Seal between a flat cover and the box that holds a pool robot's motors and electronics.

- Datum: the closed joint face, centred on the box
- Groove in the box: 3.4 mm wide and 2 mm deep, on a centre line 82.4 x 270.4 mm with 9 mm corner radii
- The cover is flat there and closes face to face with the box
- Sixteen cover screws and four mounting screws, all outside the groove, draw the joint shut; they are at most about 41 mm apart
- Water at 5 m depth outside, 49 kPa; air inside
- Chlorinated water; opened only for repair
- Production: 20,000 a year

The two faces meet, so the groove alone sets the squeeze and a fitter cannot overtighten the seal. I make the section 2.5 mm high in the 2 mm groove, which squeezes it by 0.5 mm, or 20%.

Rubber changes shape but hardly any volume, so it needs room to spread. At 2.2 mm wide the section is 5.5 mm² in a groove of 6.8 mm², 81% full. A strip that filled the width would hold the cover open between screws.

EPDM suits chlorinated water and long compression. I mould the ring whole. Joined cord would put a splice in the longest seal of the box, and a ring cut from sheet would waste the whole middle. The mould parts at mid-height, so any flash lies on the sides and not on the two sealing faces.

The model, in CadQuery:

```python
"""Box gasket, drawn unsqueezed. The closed joint face lies at z = 84, with the groove above it and the cover below."""

import cadquery as cq

BOX_X = 41
BOX_Y = 135
BOX_Z = 84


def prism(x, y, r, start, end):
    """A centred block of half sizes x and y with rounded corners, from start to end in z."""
    return (
        cq.Workplane("XY")
        .workplane(offset=start)
        .rect(2 * x, 2 * y)
        .extrude(end - start)
        .edges("|Z")
        .fillet(r)
    )


def gasket_ring(half, start, end):
    x, y, r = BOX_X + 0.2, BOX_Y + 0.2, 9
    outer = prism(x + half, y + half, r + half, start, end)
    return outer.cut(prism(x - half, y - half, r - half, start, end))


gasket = gasket_ring(1.1, BOX_Z - 0.5, BOX_Z + 2)

result = gasket
```
